A robot's fork holds a powder bin by sliding pins. Each pin needs a guide that also carries the air cylinder moving it. Zero is the fork's machined face; forward is positive.

- The fork offers a 72 mm bore through a 13 mm plate, with four M6 threads on an 86 mm circle. Behind it lies a tube, 90 mm wide inside.
- Pin: 30 mm shank, with a collar 58 mm across and 6 mm thick. The collar's front stands at 70 mm when out and at −10 mm when back; the shank's end then reaches −156 mm.
- Two bronze bushes, 30 × 36 × 36 mm, guide the pin.
- The cylinder bolts on behind with four M5 at (±19, ±19) mm.
- Worst load: 2.3 kN across the pin, at 80 mm.
- Cleanroom, washed down. Two per robot, 300 a year.

Pin, bushes and cylinder share one axis, so the housing is turned in two chuckings and then drilled. Stainless 304 matches the fork and stands washing.

The body, 71.9 mm across, fits the fork's bore and reaches back to −160 mm, 4 mm beyond the drawn-back pin. Four M5 threads in its rear face take the cylinder. A 98 mm flange in front, 14 mm thick, takes four M6.

Both bushes sit end to end in a 36 mm bore from −90 to −18 mm, against a 32 mm shoulder that stops them from creeping toward the cylinder. When the pin is out, its shank ends at −76 mm and fills only the front 22 mm of the rear bush, so the centres of bearing lie 29 mm apart. The front bush then carries 2.3 × 145 / 29 = 11.5 kN, or 10.6 MPa over its 30 × 36 mm, and the rear one 2.3 × 116 / 29 = 9.2 kN, or 13.9 MPa over 30 × 22 mm.

In front of them the bore opens to 60 mm, so the pin's collar disappears into the housing when the pin is drawn back.

The part in build123d (millimetres):

```python
"""Lock housing."""

import math
from collections import namedtuple
from build123d import *

LEAD = 0.5
PLAY = 0.04
SLIP = 0.1
PITCH = {3: 0.5, 4: 0.7, 5: 0.8, 6: 1, 8: 1.25, 10: 1.5, 12: 1.75, 16: 2, 20: 2.5}
CLEAR = {3: 3.4, 4: 4.5, 5: 5.5, 6: 6.6, 8: 9, 10: 11, 12: 13.5, 16: 17.5, 20: 22}
DRILL_POINT = {"tap": 140, "ream": 118}  # blind holes are reamed in a jig, after a twist drill
BACKLASH, MITRE_BACKLASH = 0.1, 0.2
AXES = {"X": Vector(1, 0, 0), "Y": Vector(0, 1, 0), "Z": Vector(0, 0, 1)}
Cut = namedtuple("Cut", "kind up level at d depth stock cored lead through", defaults=(0, 0, 0, 0, False))


def sign(up):
    return 1 if up[0] == "+" else -1


def on(up, level, at=(0, 0), spin=0):
    """The place on a face, with z out of it."""
    point = list(at)
    point.insert("XYZ".index(up[1]), level)
    return Plane(point, AXES["Y" if up[1] == "X" else "X"], AXES[up[1]] * sign(up)).location * Rot(0, 0, spin)


def ring(count, circle, about=(0, 0), start=0.5):
    turns = [2 * math.pi * (k + start) / count for k in range(count)]
    return [(about[0] + circle / 2 * math.cos(t), about[1] + circle / 2 * math.sin(t)) for t in turns]


def four(x, y):
    return [(x, y), (-x, y), (-x, -y), (x, -y)]


def drilled(up, level, at, d, depth):
    return Cut("drill", up, level, at, d, depth, through=True)


def tapped(up, level, at, d, depth, through=False):
    return Cut("tap", up, level, at, d, depth, through=through)


def pilot_hole(cut):
    """Diameter and full depth of the drill that goes before a tap or reamer."""
    if cut.kind == "tap":
        return round(cut.d - PITCH[cut.d] + 0.01, 1), cut.depth + (0 if cut.through else 2 * PITCH[cut.d])
    return cut.d - 0.3, cut.depth


def cutter(cut):
    """What a cut takes away at one place."""
    top, r = cut.stock + 0.2, cut.d / 2
    with BuildPart() as room:
        if cut.kind == "flat":
            w, h = (abs(b - a) for a, b in zip(*cut.at))
            with BuildSketch():
                if min(w, h) > cut.d + 0.01:
                    RectangleRounded(w, h, r)
                else:
                    SlotOverall(max(w, h), cut.d, rotation=90 * (h > w))
            extrude(amount=top)
        else:
            bottom = -cut.depth - 0.2 * cut.through
            side = [(r + cut.lead, top), (r + cut.lead, 0), (r, -cut.lead)] if cut.lead else [(r, top)]
            end = [(0, bottom)]
            if cut.kind in ("tap", "ream") and not cut.through:
                d, deep = pilot_hole(cut)
                point = d / 2 / math.tan(math.radians(DRILL_POINT[cut.kind] / 2))
                end = [(d / 2, bottom)] * (deep > cut.depth) + [(d / 2, -deep), (0, -deep - point)]
            with BuildSketch(Plane.XZ):
                Polygon((0, top), *side, (r, bottom), *end, align=None)
            revolve(axis=Axis.Z)
    return room.part


def machining(cuts):
    """All that the cuts take away."""
    rooms = []
    for cut in cuts.values():
        shape = cutter(cut)
        places = [[(a + b) / 2 for a, b in zip(*cut.at)]] if cut.kind == "flat" else cut.at
        rooms += [on(cut.up, cut.level, p) * shape for p in places]
    return rooms


Turned = namedtuple("Turned", "start outside inside grooves lead reliefs cone", defaults=((), (), LEAD, (), 0))


def stepped(start, steps, out, lead=LEAD):
    """Points (radius, z) along a row of steps, with a lead-in on each edge that stands proud; out is -1 for a bore."""
    points, z = [], start
    for k, (d, end) in enumerate(steps):
        r = d / 2
        before, after = (d and (not 0 <= n < len(steps) or (d - steps[n][0]) * out > 2 * lead) for n in (k - 1, k + 1))
        points += [(r - out * lead, z), (r, z + lead)] if before else [(r, z)]
        points += [(r, end - lead), (r - out * lead, end)] if after else [(r, end)]
        z = end
    return points


def mitre_blank(head):
    r, lift = head.gear.module * head.gear.teeth / 2, head.gear.module * math.sqrt(0.5)
    return [(head.front * (r + lift) / (r - lift), head.front), (r + lift, r - lift), (2 * r - head.back, head.back)]


def profiles(size, head=None):
    outside = mitre_blank(head) + [(size.outside[0][0] / 2, head.back)] + stepped(head.back, size.outside, 1)[2:] if head else stepped(size.start, size.outside, 1, size.lead)
    if size.cone:
        d, end = size.outside[-1]
        outside[-2:] = [(d / 2, end - size.cone), (d / 2 - size.cone, end)]
    return outside, stepped(size.start, size.inside or [(0, size.outside[-1][1])], -1, size.lead)


def half_tooth(module, teeth, backlash, r):
    """Half the angle that an involute tooth of 20 degrees takes at radius r."""
    pitch_r, angle = module * teeth / 2, math.radians(20)
    there = math.acos(min(1, pitch_r * math.cos(angle) / r))
    return (math.pi * module / 2 - backlash) / (2 * pitch_r) + math.tan(angle) - angle - math.tan(there) + there


def spur_gaps(teeth):
    m, count = teeth.gear
    r, step = m * count / 2, 2 * math.pi / count
    radii = [r - 1.25 * m, max(r - m, r * math.cos(math.radians(20))), r, r + m]
    edges, flanks = [], []
    for k in range(count):
        flanks += [[Vector(q, 0, teeth.start).rotate(Axis.Z, math.degrees(k * step + side * half_tooth(m, count, BACKLASH, q))) for q in radii] for side in (-1, 1)]
    for k, flank in enumerate(flanks):
        level = 0 if k % 2 else 3
        edges += [Edge.make_line(*flank[:2]), Edge.make_three_point_arc(*flank[1:]), Edge.make_line(flank[level], flanks[(k + 1) % len(flanks)][level])]
    return Solid.extrude(Face(Wire.make_circle(r + 2 * m, Plane.XY.offset(teeth.start)), [Wire(edges)]), (0, 0, teeth.end - teeth.start))


def mitre_gap(gear):
    """One side of the tooth space on +x, from its root outward, as points on the back cone."""
    m, r, c = gear.module, gear.module * gear.teeth / 2, math.sqrt(0.5)
    points = []
    for high in (-1.2, -0.6, -0.1, 0.45, 1.15):
        q = r / c + high * m
        turn = math.pi * c / gear.teeth - half_tooth(m, gear.teeth / c, MITRE_BACKLASH, q)
        lift = (q * math.cos(turn) - r / c) * c
        points.append(Vector(r + lift, q * math.sin(turn), r - lift))
    return points


def keyway_top(way):
    return way.bore / 2 + way.key.h - way.key.sunk + 0.2


def tip(gear):
    return gear.module * (gear.teeth + 2)


def spline_bore(gear):
    return gear.module * (gear.teeth - 1)


def spline_outline(gear):
    """The broach's section for a splined hub."""
    m, count = gear
    flank = [(r, half_tooth(m, count, BACKLASH - PLAY, r)) for r in (spline_bore(gear) / 2 - 0.1, m * (count + 0.5) / 2, tip(gear) / 2 + 0.1)]
    corners = [(r, 2 * math.pi * k / count + side * turn) for k in range(count) for side in (-1, 1) for r, turn in flank[::-side]]
    return [(r * math.cos(turn), r * math.sin(turn)) for r, turn in corners]


def turned(size, cuts=None, teeth=None, keyway=None, head=None, spline=None):
    outside, inside = profiles(size, head)
    with BuildPart() as piece:
        with BuildSketch(Plane.XZ):
            Polygon(*outside, *inside[::-1], align=None)
            for d, start, end in size.grooves:
                with Locations((d / 2, start)):
                    Rectangle(50, end - start, align=Align.MIN, mode=Mode.SUBTRACT)
            for d, start, end in size.reliefs:
                with Locations((0, start)):
                    Rectangle(d / 2, end - start, align=Align.MIN, mode=Mode.SUBTRACT)
        revolve(axis=Axis.Z)
        if spline:
            with BuildSketch(Plane.XY.offset(spline.start)):
                Polygon(*spline_outline(spline.gear), align=None)
            extrude(amount=spline.end - spline.start, mode=Mode.SUBTRACT)
        if keyway:
            with Locations((0, 0, keyway.start)):
                Box(keyway_top(keyway), keyway.key.w + PLAY, keyway.end - keyway.start, align=(Align.MIN, Align.CENTER, Align.MIN), mode=Mode.SUBTRACT)
        if cuts:
            add(machining(cuts), mode=Mode.SUBTRACT)
        if teeth:
            add(spur_gaps(teeth), mode=Mode.SUBTRACT)
        if head:
            side = mitre_gap(head.gear)
            gap = Solid.make_loft([Wire.make_polygon([p * k for p in side + [Vector(p.X, -p.Y, p.Z) for p in side[::-1]]]) for k in (0.55, 1.1)], ruled=True)
            with PolarLocations(0, head.gear.teeth, 180 / head.gear.teeth):
                add(gap, mode=Mode.SUBTRACT)
    return piece.part


LOCK_SCREWS = ring(4, 86)
PIN_COLLAR = 58
LOCK_BACK = -160
LOCK_BUSHES = (-90, -54)
CYLINDER_SCREWS = four(19, 19)
LOCK_HOUSING = dict(size=Turned(LOCK_BACK, [(72 - SLIP, 0), (98, 14)], [(36, LOCK_BUSHES[0] - 10), (32, LOCK_BUSHES[0]), (36, -18), (PIN_COLLAR + 2, 14)]),
                    cuts=dict(screw_holes=drilled("+Z", 14, LOCK_SCREWS, CLEAR[6], 14), cylinder_threads=tapped("-Z", LOCK_BACK, CYLINDER_SCREWS, 5, 12)))

result = turned(**LOCK_HOUSING)
```
